We need a lid for the back of a servo motor. It keeps dust and splashes (IP54) off the angle sensor and comes off whenever that sensor is set. Take the housing's rear face as zero, rearward positive, with x across and y up from the shaft axis.

The housing has a 75 H8 bore, 5 mm deep to a ledge, and takes a 72.5 × 1.5 O-ring. Its M3 threads are at (±24, 36.5) and (±29, -29). Its outline reaches about 41 mm up and 44 mm down.

Inside, the 10 mm shaft tail turns and reaches +6. Screw heads 23.5 mm from the axis reach +2.2, and fixed clamps extend to a radius of 32 mm. The lid may reach +20.

The cover carries no load beyond handling. It sees -20 to 110 C. Make 10,000 a year.

The shaft tail stands 6 mm past the joint, so a flat lid would touch it. I give the cover a 3.5 mm rim and a round crown 9.5 mm high. With a 2.2 mm wall the ceiling lies at 7.3 mm, which clears the turning tail by 1.3 mm.

It is die-cast in A380, since crown, rim and hollow pilot all draw in one direction. Only the pilot and joint face are turned, and the screw holes and notches milled.

The pilot is 74.96 mm across and 4.8 mm long, so it stops 0.2 mm short of the ledge below. Its groove is 1.15 mm deep and squeezes the 1.5 mm cord. The hollow starts at a radius of 34.5 mm, outside the clamps.

The lower screws sit close to the crown, so its edge is cut back for their heads. An O-ring holds a lid fast after the screws are out. Two notches, 6 mm wide and 1.5 mm deep, let a screwdriver lift it.

CAD program (CadQuery, mm):

```python
"""Rear cover."""

import math
import cadquery as cq

FLANGE = 89
AXIS_HEIGHT = FLANGE / 2
BODY, BODY_W, SIDE_CROWN_R = 87, 85, 90
LOBE_X, LOBE_Y, LOBE_R = 37, 22, 5.5
CORNERS = ((1, 1), (-1, 1), (-1, -1), (1, -1))
STOCK = 0.5
LEAD_IN = 0.5
ROOT_R = 0.8
PILOT_PLAY, CHAMBER_D = 0.04, 75
GROOVE_W = 2
GROOVE_DEPTH = 1.15
GROOVE_FROM = 1.6
M3_CLEAR = 3.4
REAR_PROUD = (0.75, 0.1)
LOBE_SWELL = 0.5
PAD_W, PAD_R, PAD_TOP = 57, 1.2, 41
COVER_T, CROWN_D, CROWN_H = 3.5, 80, 9.5
COVER_WALL = 2.2
COVER_PILOT_D = CHAMBER_D - PILOT_PLAY
COVER_PILOT_L = 4.8
COVER_SCREWS = [(24, 36.5), (-24, 36.5), (-29, -29), (29, -29)]
PRY_NOTCHES, PRY_W, PRY_DEPTH = [(14, 40), (-14, -42)], 6, 1.5  # a screwdriver lifts the cover off its O-ring here
PLATE_SINK_D = 6.2


def polar(radius, angle):
    return radius * math.cos(angle), radius * math.sin(angle)


def lean(length, draft):
    return length * math.tan(math.radians(draft))


def turned(*corners):
    """A round feature about the Z axis, from corners (radius, z)."""
    return cq.Workplane("XZ").polyline(corners).close().revolve(360, (0, 0, 0), (0, 1, 0))


def pilot_corners(diameter, length):
    """A pilot with its O-ring groove, from the joint face to the tip."""
    r = diameter / 2
    root, far = r - GROOVE_DEPTH, GROOVE_FROM + GROOVE_W
    steps = [(r, 0), (r, GROOVE_FROM), (root, GROOVE_FROM), (root, far), (r, far), (r, length - LEAD_IN), (r - LEAD_IN, length)]
    return [(radius, -z) for radius, z in steps]


def padded_section(z, proud, drawn_in, top):
    """The cover's outline, with square pads; drawn_in is how far its sides are moved in at this height."""
    proud = proud - drawn_in
    half, lobe, crown = BODY / 2 + proud, LOBE_R + proud + LOBE_SWELL, SIDE_CROWN_R + proud
    width, top, bottom = PAD_W / 2 - drawn_in, top - drawn_in, AXIS_HEIGHT - drawn_in
    channel, shelf, side = half + LOBE_SWELL, LOBE_Y + lobe, BODY_W / 2 + proud

    # where the side crown meets the lobe
    crown_centre = BODY_W / 2 - SIDE_CROWN_R
    to_lobe = math.hypot(LOBE_X - crown_centre, LOBE_Y)
    opening = math.acos((crown ** 2 + to_lobe ** 2 - lobe ** 2) / (2 * crown * to_lobe))
    crease_x, crease_y = polar(crown, math.atan2(LOBE_Y, LOBE_X - crown_centre) - opening)
    crease_x += crown_centre

    shelf_end, wall_foot = math.sqrt(channel ** 2 - shelf ** 2), math.sqrt(channel ** 2 - width ** 2)
    channel_middle = polar(channel, (math.atan2(shelf, shelf_end) + math.atan2(wall_foot, width)) / 2)
    inset = PAD_R * (1 - math.sqrt(0.5))

    outline = cq.Workplane("XY", origin=(0, 0, z)).moveTo(crease_x, -crease_y)
    for i, j in CORNERS:
        height = top if j > 0 else bottom
        points = [
            (crease_x, crease_y), (LOBE_X + lobe, LOBE_Y), (LOBE_X, shelf),
            (shelf_end, shelf), channel_middle, (width, wall_foot),
            (width, height - PAD_R), (width - inset, height - inset), (width - PAD_R, height),
        ]
        p = [(i * x, j * y) for x, y in points]
        if i == j:
            outline = outline.threePointArc((i * side, 0), p[0])
        else:
            p.reverse()
            outline = outline.lineTo(*p[0])
        outline = (
            outline.threePointArc(p[1], p[2])
            .lineTo(*p[3]).threePointArc(p[4], p[5])
            .lineTo(*p[6]).threePointArc(p[7], p[8])
        )
    return outline.close().val()


def rear_cover_casting():
    taper, tip = REAR_PROUD[0] - REAR_PROUD[1], -COVER_PILOT_L - STOCK
    crown, pilot, inside = CROWN_D / 2, CHAMBER_D / 2 + STOCK, CHAMBER_D / 2 - 3
    ceiling = CROWN_H - COVER_WALL

    plate = cq.Solid.makeLoft([
        padded_section(-STOCK, REAR_PROUD[0] + 0.2, taper - 0.1, PAD_TOP + taper - 0.3),
        padded_section(COVER_T, REAR_PROUD[0] + 0.2, taper + 0.1, PAD_TOP + taper - 0.3),
    ], True)
    dome = turned(
        (0, COVER_T), (crown, COVER_T), (crown - lean(CROWN_H - COVER_T, 3), CROWN_H), (0, CROWN_H)
    ).edges(">Z").fillet(2)
    spigot = turned((0, tip), (pilot, tip), (pilot + lean(COVER_PILOT_L, 3), -STOCK), (0, -STOCK))
    # room for the lower screws' heads
    sinks = (
        cq.Workplane("XY", origin=(0, 0, COVER_T))
        .pushPoints(COVER_SCREWS[2:])
        .circle(PLATE_SINK_D / 2)
        .extrude(CROWN_H, taper=-4)
    )
    cavity = turned(
        (0, tip), (inside, tip), (inside - lean(ceiling - tip, 2.6), ceiling), (0, ceiling)
    ).edges(">Z").fillet(1.5)

    return (
        cq.Workplane("XY").newObject([plate])
        .union(dome)
        .edges("%CIRCLE").filter(lambda edge: abs(edge.radius() - crown) < 0.01)
        .fillet(ROOT_R)
        .union(spigot)
        .cut(sinks)
        .cut(cavity)
    )


machining = turned(
    (FLANGE, 0), *pilot_corners(COVER_PILOT_D, COVER_PILOT_L), (0, -COVER_PILOT_L),
    (0, -COVER_PILOT_L - 2), (FLANGE, -COVER_PILOT_L - 2)
)

cover = (
    rear_cover_casting()
    .cut(machining)
    .pushPoints(COVER_SCREWS)
    .circle(M3_CLEAR / 2)
    .cutBlind(CROWN_H)
    .pushPoints([(x, y + math.copysign(PRY_W / 2, y)) for x, y in PRY_NOTCHES])
    .slot2D(2 * PRY_W, PRY_W, 90)
    .cutBlind(PRY_DEPTH)
)

result = cover
```
